When a robot's memory battery dies, the fitter must find the zero of the vertical axis by eye. We need the fixed half of that mark; 150 a year.

It goes on the front of the base, on a vertical flat at least 45 wide, 141 mm ahead of the axis. The flat has two M4 threads, 24 apart, at height 197, and runs from height 185 to 215. The turret's skirt turns above it: 155 outer radius, lower edge at 218, with a notch 2 wide and 3 high in that edge. Stay inside the skirt's radius so that nothing gets knocked.

The encoder still knows its place within one motor turn, and one motor turn moves the axis 3.7°. The mark only has to show which turn is right. There is no load, but it gets spatter, dust and paint.

At the mark's face, 151 mm from the axis, one motor turn is 2π × 151 × 3.69/360 = 9.7 mm. A line 2 mm wide, the same as the notch above, is therefore fine enough to pick the right turn, and no ground edge or pin is needed.

The part is a block of 6061, 38 × 22 × 10, milled from bar. The groove is 1 deep and runs the full height of the face, so it still reads after painting. It points up at the notch across a gap of 10 mm.

Two M4 screws sit in counterbores 4 deep, so their heads end flush and cannot be caught by a cable. The corners reach a radius of 152, inside the skirt.

CAD program (FreeCAD, mm):

```python
"""Zero mark. z = 0 is the back, which lies on the base's flat; z points away from the base and y up, and y = 0 is at height 197."""

import FreeCAD as App
import Part
from FreeCAD import Vector

CLEAR = {4: 4.5}
SINK = {4: 8}  # counterbores
MARK = (38, 22, 10)
MARK_PITCH = 24
MARK_GROOVE = (2, 1)

mark = Part.makeBox(*MARK, Vector(-MARK[0] / 2, -MARK[1] / 2, 0))
corners = [e for e in mark.Edges if abs(e.BoundBox.ZLength - MARK[2]) < 0.001]
mark = mark.makeFillet(2, corners)

groove = Part.makeBox(MARK_GROOVE[0], 2 * MARK[1], MARK_GROOVE[1], Vector(-MARK_GROOVE[0] / 2, -MARK[1], MARK[2] - MARK_GROOVE[1]))
mark = mark.cut(groove)

for x in (-MARK_PITCH / 2, MARK_PITCH / 2):
    mark = mark.cut(Part.makeCylinder(CLEAR[4] / 2, MARK[2], Vector(x, 0, 0)))
    mark = mark.cut(Part.makeCylinder(SINK[4] / 2, 4, Vector(x, 0, MARK[2] - 4)))

result = mark.removeSplitter()
Part.show(result)
```
